- Job: the floor of a drone's cargo cage. It ties the front and rear cage frames together, keeps them square and holds two runners for a carton.
- Datum: floor centre; x across, y lengthwise.
- Frame supports: flat clamp tops at y = ±150, with M4 threads at x = ±72, y = ±135.5 and ±164.5. Flat block tops also lie under the corners, at x = ±170 to ±196 and y = ±142.5 to ±170.
- Runners: they lie along both side edges, from frame to frame, centred near x = ±184. M3 threads at x = ±192.3, y = ±90; screws come from below.
- Load: 400 N of cargo, shared by the runners.
- Room: 400 mm between the corner posts, 350 mm lengthwise.
- Outdoors, wet grass below; every gram costs cargo.
- 12 a year.

The floor must hold two frames square and weigh little. The runners end over the block tops, so at their ends the cargo's weight goes straight down into the frames, and a thin sheet is enough. I laser-cut it from 2 mm 7075-T6, 392 × 340 mm, and anodise it against the wet. Twelve a year don't justify a press tool for stiffening ribs.

Four triangular windows leave an X of 14 mm webs. The diagonals resist racking, which a floor with a plain rectangular opening would leave to its corners. An 18 mm strip remains under each runner.

The end strips are 40 mm wide because each takes two rows of M4 screws, 29 mm apart. That leaves 3.25 mm of metal outside the 4.5 mm holes, both at the plate's edge and at the windows. The runner screws have 3.4 mm holes, with 2 mm left to the side edge. The windows' corners are rounded to 5 mm.

The part in build123d (millimetres):

```python
"""Cage floor."""

import math
from build123d import *

BOTH = (1, -1)
CLEAR = {3: 3.4, 4: 4.5, 5: 5.5, 6: 6.6}
THIN = 2
BLOCK_D = 40
BLOCK_L = 26
SIDE_ACROSS = 29
FRAME_Y = 150
TOP_BLOCK_X = 275
KNEE_BLOCK_X = 281
FLOOR_BLOCK_X = 183
FLOOR_RING_X = 72
PAD_X = 186
PAD_SCREW = (6.3, 90)


def outline(corners, plane=Plane.XY):
    """A face from its corners, (x, y) or (x, y, radius)."""
    if sum(a[0] * b[1] - b[0] * a[1] for a, b in zip(corners, corners[1:] + corners[:1])) < 0:
        corners = corners[::-1]
    turns = []
    for before, corner, after in zip(corners[-1:] + corners, corners, corners[1:] + corners[:1]):
        tip = Vector(corner[:2])
        back, on = ((Vector(c[:2]) - tip).normalized() for c in (before, after))
        half, radius = math.radians(back.get_angle(on)) / 2, sum(corner[2:])
        turns.append([tip + back * radius / math.tan(half), tip + (back + on).normalized() * radius * (1 / math.sin(half) - 1), tip + on * radius / math.tan(half)] if radius else [tip])
    edges = []
    for turn, following in zip(turns, turns[1:] + turns[:1]):
        edges += [Edge.make_three_point_arc(*turn)] if turn[1:] else []
        edges.append(Edge.make_line(turn[-1], following[0]))
    return plane * Face(Wire(edges))


def plate(corners, thickness, holes=(), windows=()):
    """A flat plate: its outline, round holes as (x, y, diameter), and windows as lists of corners."""
    with BuildPart() as part:
        with BuildSketch():
            add(outline(corners))
            if windows:
                add([outline(window) for window in windows], mode=Mode.SUBTRACT)
            for diameter in sorted({hole[2] for hole in holes}):
                with Locations(*[hole[:2] for hole in holes if hole[2] == diameter]):
                    Circle(diameter / 2, mode=Mode.SUBTRACT)
        extrude(amount=thickness)
    return part.part


def rectangle(width, height, radius, x=0.0, y=0.0):
    return [(x + i * width / 2, y + j * height / 2, radius) for i, j in ((1, -1), (1, 1), (-1, 1), (-1, -1))]


def cross_braced(width, height, web, y=0.0):
    """Four triangular windows that leave an X of webs."""
    a, b = width / 2, height / 2
    along, up = web / 2 * math.hypot(a, b) / b, web / 2 * math.hypot(a, b) / a
    return ([[(s * along, y, 5), (s * a, y - b + up, 5), (s * a, y + b - up, 5)] for s in BOTH]
            + [[(0, y + s * up, 5), (a - along, y + s * b, 5), (along - a, y + s * b, 5)] for s in BOTH])


TOP_L, KNEE_TUBE_L, FLOOR_L = (2 * x + BLOCK_L for x in (TOP_BLOCK_X, KNEE_BLOCK_X, FLOOR_BLOCK_X))
PLATE_Y = FRAME_Y + BLOCK_D / 2

holes = [(i * FLOOR_RING_X, j * FRAME_Y + k * SIDE_ACROSS / 2, CLEAR[4]) for i in BOTH for j in BOTH for k in BOTH]
holes += [(i * (PAD_X + PAD_SCREW[0]), j * PAD_SCREW[1], CLEAR[3]) for i in BOTH for j in BOTH]

result = plate(rectangle(FLOOR_L, 2 * PLATE_Y, 4), THIN, holes, cross_braced(FLOOR_L - 36, 2 * FRAME_Y - 40, 14))
```
